A shear's clamp beam swings aside on an upright 20 mm pin held at top and bottom by two equal parts, so 400 are needed a year for 200 machines. Each is fixed to the back of a steel bracket 52 mm wide, with the pin's axis 45 mm behind that face and 20 mm beyond the bracket's table-side edge; from the axis, the bracket's two M12 threads lie 34 and 60 mm across, with a 6 mm dowel between them at 47 mm. The beam's bush runs on the part with a flange of 30 mm, the pin has a flat 8.5 mm from its axis for an M8 set screw from behind, and clamping pushes the beam up with 1.6 kN at 847 mm, which over 118 mm between the two parts' middles pulls the upper one off its bracket with up to 11.5 kN.

The pin stands outside the bracket's width, so the pull of 11.5 kN also tries to pry the part off. It is a solid block of S355, 25 mm thick, milled and blackened.

- The foot covers the bracket's full 52 mm and is 40 mm deep. Even if the sole gave no support, bending at the nearer screw's hole would be 11.5 kN × 34 mm / 3070 mm³ = about 127 MPa, well within S355.
- Two 13.5 mm holes run through the foot for M12 screws. The 6 mm dowel hole between them fixes the part's place, which the screws' clearance would leave loose.
- The eye round the 20 mm bore has a radius of 22 mm, enough to carry the whole bush flange.
- An M8 thread from behind meets the pin's flat, so the pin neither turns nor drops.
- Screws, dowel and set screw all lie at half the thickness. Both pieces sit the same way up, so one shape serves above and below.

CAD program (build123d, mm):

```python
"""Hinge ear. Origin: the hinge's axis on its underside."""

import math
from build123d import *

CLEARANCE = {6: 6.6, 8: 9, 10: 11, 12: 13.5, 16: 17.5}  # ISO 273 medium
LEAD_IN = 0.5
PIVOT_Y = 1395
BRACKET_X = 770
BRACKET_T = 52
BRACKET_BACK = 75
BEAM_X = 740
BEAM_T = 20
HINGE_X, HINGE_Y, HINGE_D = BEAM_X + BEAM_T / 2, 1515, 20
EAR_T, EAR_R = 25, 22
EAR_FOOT = 40
EAR_Y = PIVOT_Y + BRACKET_BACK
EAR_BOLT_XS = (784, 810)  # M12 of class 10.9, tightened to 110 N m, with a dowel between them
EAR_DOWEL_X = sum(EAR_BOLT_XS) / 2
EAR_DOWEL_D = 6
Y = Vector(0, 1, 0)
Z = Vector(0, 0, 1)
UP = (Align.CENTER, Align.CENTER, Align.MIN)


def plan_way(angle):
    """The level direction that lies so far from +x toward +y."""
    return Vector(math.cos(math.radians(angle)), math.sin(math.radians(angle)), 0)


def toward(at, z_way, x_way=None):
    return Plane(origin=at, x_dir=x_way, z_dir=z_way).location


def hole(at, along, d, depth):
    with Locations(toward(at, along)):
        Cylinder(d / 2, depth, align=UP, mode=Mode.SUBTRACT)


def mouth(at, along, d, width=LEAD_IN):
    """The lead-in of a hole."""
    with Locations(toward(at, along)):
        Cone(d / 2 + width, d / 2 - width, 2 * width, align=UP, mode=Mode.SUBTRACT)


left, right, sole = BRACKET_X - HINGE_X, BRACKET_X + BRACKET_T - HINGE_X, EAR_Y - HINGE_Y
tangent = plan_way(math.degrees(math.atan2(sole, left) - math.acos(EAR_R / math.hypot(sole, left)))) * EAR_R
with BuildPart() as part:
    with BuildSketch() as plan:
        with BuildLine():
            Polyline(tangent, (left, sole), (right, sole), (right, sole + EAR_FOOT), (EAR_R, sole + EAR_FOOT), (EAR_R, 0))
            ThreePointArc((EAR_R, 0), (0, EAR_R), tangent)
        make_face()
        fillet(plan.vertices().sort_by_distance((EAR_R, sole + EAR_FOOT))[0], 3)
    extrude(amount=EAR_T, dir=Z)
    hole((0, 0, 0), Z, HINGE_D, EAR_T)
    mouth((0, 0, 0), Z, HINGE_D)
    hole((0, 0, EAR_T / 2), Y, 8, EAR_R + 1)
    for x in EAR_BOLT_XS:
        hole((x - HINGE_X, sole, EAR_T / 2), Y, CLEARANCE[12], EAR_FOOT)
    hole((EAR_DOWEL_X - HINGE_X, sole, EAR_T / 2), Y, EAR_DOWEL_D, EAR_FOOT)

result = part.part
```
